Where a drone's leg meets its skid, a joint has to hold both tubes and take the knock of landing. Datum: the crossing of leg and skid axes, with z up the leg.
- Leg: 22 mm tube along z, ending 9 mm above the datum. It leans 6.3° from the vertical.
- Skid: along y, at right angles to the leg, in a sleeve 16 mm in outside diameter that passes right through.
- The ground lies 10 mm below the datum, and the aircraft is to stand on this joint and not on the skid's thin tube.
- Hardest landing: 16.3 kg at 12.7 g on four joints, 508 N each, along the leg.
- Grass, grit, salt water.
- 480 a year.

Two round bores at right angles fit inside one round bar, so the tee is turned from 6061 and cross-drilled, then anodised against salt water. Welding would soften the thin tubes.

The body is 26 mm in diameter, which leaves 1.9 mm round the leg. The leg's bore is 25 mm deep with a 0.1 mm glue gap. If the bond alone took the landing, it would see 508 / (π × 22 × 25) = 0.3 MPa; the leg's end also rests on the bore's floor. That floor is only 0.9 mm thick over the sleeve, which backs it.

The foot reaches 9.5 mm below the skid's axis and is rounded at 8 mm. With the leg's lean, its lowest point comes to the ground 10 mm down, so the tee touches first and has no sharp edge to catch in grass.

CAD program (CadQuery, mm):

```python
"""Skid tee. The leg enters along Z, and the skid passes along Y in its sleeve."""

import cadquery as cq

BOND = 0.1  # glue line
LEAD_IN = 0.5
LEG_D = 22
TEE_D, TEE_FOOT, TEE_TOP, TEE_ROUND, TEE_DEPTH = 26, 9.5, 34, 8, 25
SLEEVE_D = 16

tee = (
    cq.Workplane("XY", origin=(0, 0, -TEE_FOOT))
    .circle(TEE_D / 2)
    .extrude(TEE_FOOT + TEE_TOP)
    .faces("<Z")
    .edges()
    .fillet(TEE_ROUND)
    .faces(">Z")
    .workplane(origin=(0, 0, TEE_TOP))
    .hole(LEG_D + 2 * BOND, TEE_DEPTH)
    .faces(">Z")
    .edges()
    .chamfer(LEAD_IN)
)
sleeve = cq.Workplane("XZ").circle(SLEEVE_D / 2 + BOND).extrude(TEE_D, both=True)

result = tee.cut(sleeve)
```
